- Frames a depth camera's view through a robot's dark front panel and hides what lies round it.
- Datum: the panel's outer face, depth inward; heights above the floor.
- Panel: 2 mm thick, curved to a radius of 1,093 mm. Its notch is 67 mm wide, with corners of R8.5, and runs from 117.5 mm up to the panel's top edge.
- Above 148 mm a body shell covers the panel's face.
- Camera: three openings of 7 mm, 12 mm apart, at a height of 139 mm, about 8 mm behind the panel's face. They need a free view of 30 degrees to each side. The camera looks straight ahead from 105 mm off the panel's middle, where the curved face is turned 5.5 degrees away from square to it.
- Nothing may stand proud of the panel, which is wiped daily.
- No load but a finger's push from outside.
- 400 a year.

At 400 a year a small curved piece isn't worth a mould, so it is sintered from PA12 and dyed black to match the panel.

The face fills the notch with 0.5 mm of play and is 66 mm wide. It lies 0.5 mm below the panel's surface: a slight step looks intended, where an attempt at flush would show every tolerance. A flange laps 3.5 mm behind the panel at the sides and below, 1.45 mm thick, and is bonded there. A finger's push thus loads the glue, over a lap that is long for so light a force. At the top the cover runs up to 150.5 mm, so its edge disappears behind the shell.

Both layers follow the panel's curve, or the flange would touch only along a line.

The window is 38 x 15 mm with 4 mm corners. From the outer lenses' centres that leaves about 36 degrees on the worse side, where the curved panel stands further off.

The model, in FreeCAD:

```python
"""Camera cover. It lies a little sunk in the panel, and its flange is bonded behind it.

x runs across, y up the panel from its middle height, 104 mm above the floor, and z outward from the panel's face.
"""

import math
import FreeCAD as App
import Part
from FreeCAD import Vector


def tan(angle):
    return math.tan(math.radians(angle))


BOW_R = 1100
SHELL_T = 3
SHELL_LOW = 28
SHELL_LEAN = 2.6
PANEL_LOW = 60
PANEL_TOP = 148
PANEL_T = 2
WINDOW_W = 38
WINDOW_H = 15
PATCH_W = 66
PATCH_H = 30
PATCH_R = 8
PATCH_SUNK = 0.5
PATCH_LAP = 4


def wall_inset(z):
    return (z - SHELL_LOW) * tan(SHELL_LEAN)


PANEL_MID = (PANEL_LOW + PANEL_TOP) / 2
PANEL_R = round(BOW_R - wall_inset(PANEL_MID) - SHELL_T - 0.15, 2)
WINDOW_V = PANEL_TOP - WINDOW_H / 2 - 1 - PANEL_MID
COVER_TOP = PANEL_TOP + 2.5 - PANEL_MID


def upright_edges(block):
    """The edges of a block that run along z."""
    return [e for e in block.Edges if e.BoundBox.ZLength > 1]


def patch_outline(out):
    """A camera cover, about the panel's middle height; it runs up behind the shell's edge."""
    width = PATCH_W + 2 * out
    low = PANEL_TOP - PATCH_H - out - PANEL_MID
    block = Part.makeBox(width, COVER_TOP - low, 20, Vector(-width / 2, low, -10))
    corners = [e for e in upright_edges(block) if e.CenterOfMass.y < low + 1]
    return block.makeFillet(PATCH_R + out, corners)


def panel_wall(near, far):
    """What lies between two depths under the panel's face."""
    base = Vector(0, -100, -PANEL_R)
    along = Vector(0, 1, 0)
    outer = Part.makeCylinder(PANEL_R - near, 200, base, along)
    inner = Part.makeCylinder(PANEL_R - far, 200, base, along)
    return outer.cut(inner)


patch = patch_outline(0).common(panel_wall(PATCH_SUNK, PANEL_T + 1))
flange = patch_outline(PATCH_LAP).common(panel_wall(PANEL_T + 0.05, PANEL_T + 1.5))
cover = patch.fuse(flange).removeSplitter()

window = Part.makeBox(WINDOW_W, WINDOW_H, 20, Vector(-WINDOW_W / 2, WINDOW_V - WINDOW_H / 2, -10))
window = window.makeFillet(4, upright_edges(window))
cover = cover.cut(window)

result = cover
Part.show(result)
```
